A drone's supply capacitor, a can 6.3 mm in diameter and 12 mm tall, has to stand upright on a metal plate 3 mm thick without touching it. The plate offers one 4 mm hole under the can's centre, and nothing may stick out below. A radio receiver, 10 by 10 by 2.6 mm, stands on edge beside the can, its inner face 5.2 mm from the can's centre, and needs something to be taped to. Both weigh under 1 g, but they see crashes and motor vibration. Glue is allowed. Build quantity is 300 a year.

Insulation comes first, so the seat is PA12, with a floor 0.8 mm thick between can and metal. A ring 8.4 mm across surrounds the lowest 0.8 mm of the can with 0.3 mm of play on the diameter for glue. For a can under 1 g, that low ring and the glue are enough, and the can stays open to the air.

A 3.7 mm peg drops into the plate's hole, also with 0.3 mm for glue. It is 2.8 mm long, so it ends 0.2 mm inside the plate, and its tip is chamfered. On one side the floor runs out to a tab 6 mm wide, 7 mm high and 1.4 mm thick, whose outer face is 5.2 mm from the centre, where the receiver is taped. It is printed from powder, since a mould isn't worth making for so small a piece at 300 a year.

The model, in OpenSCAD:

```openscad
// Capacitor seat.

$fn = 96;

DECK = 3.0;
WALL_T = 1.4;
CAP_D = 6.3;
SEAT_D = 8.4;
SEAT_FLOOR = 0.8;
SEAT_H = 1.6;
SEAT_PEG = 4.0;
SEAT_PLAY = 0.3;
RX_X = -5.2;
RX_TAB = [6.0, 7.0];
PEG_CHAMFER = 0.3;
eps = 0.01;

module peg() {
    r = (SEAT_PEG - SEAT_PLAY) / 2;
    h = DECK - 0.2;
    rotate_extrude()
        polygon([
            [0, -h],
            [r - PEG_CHAMFER, -h],
            [r, -h + PEG_CHAMFER],
            [r, eps],
            [0, eps]
        ]);
}

module seat() {
    difference() {
        union() {
            cylinder(d = SEAT_D, h = SEAT_H);
            translate([RX_X, -RX_TAB[0] / 2, 0]) {
                cube([WALL_T, RX_TAB[0], RX_TAB[1]]);
                cube([-RX_X, RX_TAB[0], SEAT_FLOOR]);
            }
        }
        translate([0, 0, SEAT_FLOOR])
            cylinder(d = CAP_D + SEAT_PLAY, h = SEAT_H);
    }
    peg();
}

seat();
```
